- Needed: 3,600 a year, three in each circuit breaker. One follows the closing cam, one is held by the opening latch, and one strikes the oil buffer.
- Bearing: a drawn-cup needle bearing, 14 mm outside and 12 long, is pressed into the part and runs on a 10 mm pin.
- Each turns in a fork with 14 between its cheeks. Up to 16 from the pin's axis is free.
- Cam, latch and buffer are positioned to suit the outside diameter chosen here.
- Worst steady load: the main shaft's 90 N m at an arm of 50 mm, 1.8 kN. The latch bears it on a hardened face 10 wide, rounded to a radius of 36.
- The buffer takes up 27 J over 20 mm, 1.35 kN on average, and begins with a blow.
- 10,000 operations, indoors.

Pressure at the line of contact decides the steel. I chose 24 for the outside, which leaves a wall of 5 round the bearing and stays well inside the free 16. Against the latch's face the radii of 12 and 36 act like one of 9. The load is 1,800 / 10 = 180 N/mm, so the pressure is 0.418 × √(180 × 206,000 / 9) = 850 N/mm².

Soft steel would be dented by that. A case-hardened surface bears it, and the core stays tough for the blow on the buffer. So I turn the ring from 16MnCr5, case-harden it, and then grind it outside and inside, since hardening distorts it.

The bore is 13.98, a press fit for the bearing, whose thin cup needs a true seat to become round. The ring is 13.5 wide, which leaves 0.25 on each side in the fork and covers the bearing by 0.75 at both ends. The outer edges are broken by 0.5. The bore is 0.02 smaller than the cup, so sharp edges there would shave the thin cup or tilt it as it is pressed in. Both mouths therefore have a lead-in of 15°, 0.5 long, which opens them to 14.25 and ends 0.25 short of the bearing.

The part in FreeCAD (millimetres):

```python
"""Roller."""

import FreeCAD as App
import Part
from FreeCAD import Vector

SEAT = 0.01  # off the bore's radius, so 0.02 off its diameter: N7, a press fit for the needle bearing
PIN_D = 10
ROLLER_R = 12
ROLLER_W = 13.5
NEEDLE_BEARING = (PIN_D, 14, 12)
LEAD_IN = (0.5, 0.134)  # at both mouths of the bore: length, and rise at 15 degrees

edge = 0.5
start = Vector(-ROLLER_W / 2, 0, 0)
axis = Vector(1, 0, 0)

roller = Part.makeCylinder(ROLLER_R, ROLLER_W, start, axis)
rims = [e for e in roller.Edges if isinstance(e.Curve, Part.Circle)]
roller = roller.makeChamfer(edge, rims)

bore_r = NEEDLE_BEARING[1] / 2 - SEAT
bore = Part.makeCylinder(bore_r, ROLLER_W + 2, start - axis, axis)

length, rise = LEAD_IN
for side in (-1, 1):  # each cone narrows inward and meets the bore halfway along
    mouth = Part.makeCone(bore_r + rise, bore_r - rise, 2 * length, axis * (side * ROLLER_W / 2), axis * -side)
    roller = roller.cut(mouth)

result = roller.cut(bore)
Part.show(result)
```
